This cap closes a diffusion pump's jet stack and turns the oil vapour down toward the cooled wall. What escapes upward here heads for the customer's vacuum chamber.

Datum: the top face of the neck below. The neck is 46 mm in outside radius, and 11 mm down it widens at 40 degrees from vertical. Three spacers on it, each 8 mm wide, offer seats at height 2 mm; their flat outer faces stand 48 mm from the axis. The vapour slot round the neck should be 2 to 3 mm wide.

A 10 mm rod passes up the axis. A spring of 14.5 mm outside diameter stands round it on the cap and presses with 33 N. A cooled hood covers everything: its underside is at height 31 mm, and 24 mm below the datum its inside radius is about 78 mm.

Vapour reaches 240 C. The cap comes off by hand yearly. Quantity: 120 a year.

Vapour must leave only through the ring slot, so the cap is one seamless shell with a single hole. I spin it from 1.5 mm DC01, since 120 a year would not repay a press tool, and nickel-plate it.

The hole is 10.2 mm for the 10 mm rod. That leaves 3 mm2 open, against about 710 mm2 in the slot, so less than half a percent of the area points upward. 

The throat is 48.4 mm in radius inside. It clears the spacers' faces by 0.4 mm and their corners, which reach 48.17 mm, by 0.23 mm, so the cap lifts off by hand, and leaves a slot of 2.4 mm round the neck. Below it a skirt flares at 55 degrees from vertical over 14 mm of height. The neck's own cone stands at 40 degrees, so the passage widens and the vapour speeds up as it expands. The skirt ends at a radius of about 70 mm, 8 mm inside the hood.

CAD program (FreeCAD, mm):

```python
"""Jet cap. The origin is on the axis at the cap's top face, 3.5 mm above the top face of the neck; z points up."""

from math import radians, tan

import FreeCAD as App
import Part
from FreeCAD import Vector

SLIP = 0.2
SHEET = 1.5
TIERS = [(125, 440), (85, 510), (46, 575)]
JET_GAP = 2
JET_THROAT = 10
SPIN_R = 4
JET_SKIRT = 14
JET_ANGLE = 55
JET_CAP_Z = TIERS[-1][1] + JET_GAP + SHEET
ROD_HOLE = 10.2


def sheet_section(points, t, radius):
    """The section of formed sheet about a middle line with rounded corners."""
    line = [Vector(x, 0, z) for x, z in points]
    runs = [(b - a).normalize() for a, b in zip(line, line[1:])]

    def beside(point, run, distance):
        """The point moved square to the run, within the XZ plane."""
        return point + Vector(-run.z, 0, run.x) * distance

    def side(distance):
        """The edges of one face of the sheet, from the first point to the last."""
        edges = []
        start = beside(line[0], runs[0], distance)
        for corner, before, after in zip(line[1:-1], runs, runs[1:]):
            half_turn = before.getAngle(after) / 2
            setback = radius * tan(half_turn)
            # From the corner to the middle of its arc
            inward = (after - before) * (setback * tan(half_turn / 2) / (after - before).Length)
            a = beside(corner - before * setback, before, distance)
            m = beside(corner + inward, (before + after).normalize(), distance)
            b = beside(corner + after * setback, after, distance)
            edges.append(Part.LineSegment(start, a).toShape())
            edges.append(Part.Arc(a, m, b).toShape())
            start = b
        end = beside(line[-1], runs[-1], distance)
        edges.append(Part.LineSegment(start, end).toShape())
        return edges

    def across(point, run):
        """The cut edge of the sheet at one end of the line."""
        return Part.LineSegment(beside(point, run, t / 2), beside(point, run, -t / 2)).toShape()

    outline = side(t / 2)
    outline.append(across(line[-1], runs[-1]))
    outline.extend(reversed(side(-t / 2)))
    outline.append(across(line[0], runs[0]))
    return Part.Face(Part.Wire(outline))


def skirt_line(below, top):
    """The throat and flare that make a nozzle round the tier below."""
    r, z = TIERS[below][0], TIERS[below][1] - top
    throat = r + JET_GAP + 2 * SLIP + SHEET / 2
    return [(throat, z + JET_GAP + SHEET / 2), (throat, z - JET_THROAT),
            (throat + JET_SKIRT * tan(radians(JET_ANGLE)), z - JET_THROAT - JET_SKIRT)]


JET_CAP_LINE = [(ROD_HOLE / 2, -SHEET / 2), *skirt_line(-1, JET_CAP_Z)]
points = JET_CAP_LINE
t = SHEET

part = sheet_section(points, t, SPIN_R).revolve(Vector(0, 0, 0), Vector(0, 0, 1), 360)

result = part
Part.show(result)
```
